A toothed belt pulls the slide of a plate washer. This part ties the belt to the slide and tells a sensor when the slide is home.

Datum: centre of the slide's rear face, which is 44 mm long and 20 mm high.
- A level groove, 6.4 mm high and 1.1 mm deep, crosses the face at the centre. The belt in it is 6 mm wide and 1.4 mm thick.
- M3 threads lie 6.5 mm above and below the centre.
- The belt pulls with up to 44 N.
- The sensor is a slotted optical switch on the floor. Its slot is 3.2 mm wide, centred 0.75 mm behind the face, open at the top, and spans 17.2 to 25 mm below the centre. At home its beam is 4 mm to the right of the centre.
- 1,000 washers a year, one in each.

One flat plate does both jobs. The belt stands 0.3 mm out of its groove, so a plate screwed against the face squeezes it. At a friction of 0.3, holding 44 N takes about 150 N of squeeze, which two M3 screws give easily.

The plate is 24 mm long and 22 mm high, with its 3.4 mm holes above and below the belt. From its lower edge a tail 10 mm wide runs down to 23 mm below the centre. It dips 5.8 mm into the sensor's slot and ends 2 mm above the slot's floor. Reaching 5 mm to each side, it covers the beam at home.

Laser-cut stainless sheet of 1.5 mm is stiff enough to clamp and leaves 0.85 mm on each side in the slot. The part has no bend, so the tail stays in the plane of the slide's face.

CAD program (OpenSCAD, mm):

```openscad
// Belt clamp. Squeezes the belt into the slide's groove; its tail is the flag of the home sensor.

$fn = 96;

RIM = 24;
BASE_T = 2;
THIN = 1.5;
FLOOR = RIM + BASE_T;
CARRIER_Z = 44;
SLIDE = [44, 60, 20];
ROD_Z = CARRIER_Z + SLIDE[2] / 2;
BELT_SCREWS = [-6.5, 6.5];
CLEAR = 3.4;  // M3

tail = FLOOR + 5 - ROD_Z;

module rounded(size, r) {
    offset(r) square([size[0] - 2 * r, size[1] - 2 * r], center = true);
}

translate([0, THIN, 0])
    rotate([90, 0, 0])
        linear_extrude(THIN)
            difference() {
                union() {
                    rounded([24, 22], 2);
                    translate([-5, tail]) square([10, -tail]);
                }
                for (z = BELT_SCREWS)
                    translate([0, z]) circle(d = CLEAR);
            }
```
